A board fills the lid of a table easel; the painter's canvas leans on it and is pushed with up to 15 N. It lies in a frame rebate 332 x 242 mm and 3 mm deep, which starts 4 mm from the lid's hinge edge, over an opening of 320 x 230 mm, and must stay flat and tight from heated rooms to damp sheds. The ledge under the canvas hangs on two M4 bolts, 60 mm either side of the middle, clamped from behind through 16 mm washers; they must slide from 45 to 155 mm from the hinge edge and stop there. We build 20,000 a year.

Solid wood is out. A beech board this wide would move about 240 mm x 0.35% x 4 = 3.4 mm for a 4% change in moisture, and would split itself or the frame. Plywood of 3 mm stays flat, fills the rebate flush and can be glued all round, which also braces the frame.

The sheet is 331.6 x 241.6 mm. That leaves 0.2 mm a side for dropping it in, and 5.8 mm of its edge rests on the frame.

Two slots 4.5 mm wide let the ledge's bolts slide. Each is 114 mm long: 110 mm of travel plus the bolt's 4 mm, so the slot's ends are the stops and no other part is needed. The 16 mm washers bridge the slots with nearly 6 mm on either side. Sheet and slots are cut in a router.

The part in OpenSCAD (millimetres):

```openscad
// Lid panel. The origin is at the middle of its back; the lid's hinge edge lies toward -x, at x = -170.

$fn = 96;

SIDES = [-1, 1];
WIDTH = 250;
LENGTH = 340;
LIP = 4;
PLY = 3;
FIT = 0.2;
END_L = WIDTH - 2 * LIP;
SLOT_W = 4.5;
LEDGE_Y = 25;
// the ledge rises in two slots of the panel, to lift small work
LEDGE_RISE = 110;
LEDGE_BOLT_X = 60;
LEDGE_BOLT_Y = 20;
LEDGE_SLOT_L = LEDGE_RISE + 4; // its ends meet the M4 bolt
LEDGE_SLOT_X = LEDGE_Y + LEDGE_BOLT_Y + (LEDGE_RISE - LENGTH) / 2; // from the panel's middle

// Slots along the grain.
module slots(points, length, width) {
    for (p = points)
        translate(p)
            hull()
                for (s = SIDES)
                    translate([s * (length - width) / 2, 0])
                        circle(d = width);
}

module panel() {
    linear_extrude(PLY)
        difference() {
            square([LENGTH - 2 * (LIP + FIT), END_L - 2 * FIT], center = true);
            slots([for (s = SIDES) [LEDGE_SLOT_X, s * LEDGE_BOLT_X]], LEDGE_SLOT_L, SLOT_W);
        }
}

panel();
```
